A cushion needle in an aluminium cylinder cap must not come out when someone unscrews it under pressure. This part stops it.

From the cap's top face, the hole is 12 mm across for 2 mm, then threaded M10 x 1 down to 15.5. The needle has the same thread. Its flat head, with a 4 mm hexagon socket, must come to rest 7.5 below the top face. The user's 4 mm key has to reach the needle with this part in place, and must not be able to turn this part. Nothing may stand above the cap.

Air pushes the needle up with 50 N at 10 bar; a hand on the key adds more. The place is damp at times. We need 400 a year.

The retainer is a hollow screw in stainless 303, 7.5 mm long, so its lower end is the needle's stop. It is turned and faced, then broached right through with a 6 mm hexagon.

The hexagon does two jobs. A 6 mm key tightens the retainer, while a 4 mm key, 4.6 over its corners, passes through and turns freely inside it.

The needle can still drag the retainer round: unscrewed hard against it, the head rubs on its lower end in the direction that loosens it. So the retainer goes in with high-strength thread lock, on its own thread only, and is tightened to 5 N m. Without the lock it could work loose and let the needle out under pressure.

A flange 11.9 across and 2 thick fills the 12 mm counterbore flush with the cap. It seats on the counterbore's floor, so the stop depth doesn't depend on how far the thread is turned. Below it a neck 8.6 across and 1.5 long gives the threading tool room to run out. The remaining 4 mm carries the M10 x 1 thread, which is ample for 50 N and a hand key.

The part in build123d (millimetres):

```python
"""Needle retainer. z = 0 is its top."""

import math
from build123d import *

LEAD = 0.5  # lead-in at bores and pilots
BREAK = 0.3  # broken edges, and the mouths of tapped holes
DRILL_POINT = 140
RETAINER_BORE_D = 12
RETAINER_FLANGE = 2
NEEDLE_THREAD_D = 10  # one fine thread takes the needle and, above it, its retainer
RETAINER_D = RETAINER_BORE_D - 0.1
RETAINER_SOCKET = 6
RETAINER_LENGTH = 7.5
RETAINER_NECK_D = 8.6
RETAINER_NECK = 1.5
THREAD_CHAMFER = 0.7


def half_section(*points):
    """Sketch of a turned shape through (diameter, z) points, to be revolved about Z."""
    with BuildSketch(Plane.XZ) as sketch:
        with BuildLine():
            Polyline([(d / 2, z) for d, z in points], close=True)
        make_face()
    return sketch.sketch


def stepped_hole(*steps, lead=LEAD, pointed=True):
    """Cutter for a hole that goes down from z = 0 in (diameter, depth) steps, with a chamfered mouth and a drill's point."""
    points, top = [(0, 0)] + [(steps[0][0] + 2 * lead, 0)] * bool(lead), lead
    for d, depth in steps:
        points += [(d, -top), (d, -depth)]
        top = depth
    points.append((0, -top - pointed * steps[-1][0] / 2 / math.tan(math.radians(DRILL_POINT / 2))))
    with BuildPart() as hole:
        revolve(half_section(*points), Axis.Z)
    return hole.part


def hexagon(across_flats, z):
    with BuildSketch(Plane.XY.offset(z)) as sketch:
        RegularPolygon(across_flats / 2, 6, major_radius=False)
    return sketch.sketch


neck = RETAINER_FLANGE + RETAINER_NECK
with BuildPart() as retainer:
    revolve(half_section((0, 0), (RETAINER_D - 2 * BREAK, 0), (RETAINER_D, -BREAK), (RETAINER_D, -RETAINER_FLANGE), (RETAINER_NECK_D, -RETAINER_FLANGE), (RETAINER_NECK_D, -neck),
                         (NEEDLE_THREAD_D, -neck), (NEEDLE_THREAD_D, THREAD_CHAMFER - RETAINER_LENGTH), (NEEDLE_THREAD_D - 2 * THREAD_CHAMFER, -RETAINER_LENGTH), (0, -RETAINER_LENGTH)), Axis.Z)
    add(stepped_hole((RETAINER_SOCKET, RETAINER_LENGTH), lead=BREAK, pointed=False), mode=Mode.SUBTRACT)
    extrude(hexagon(RETAINER_SOCKET, 0), amount=-RETAINER_LENGTH, mode=Mode.SUBTRACT)

result = retainer.part
```
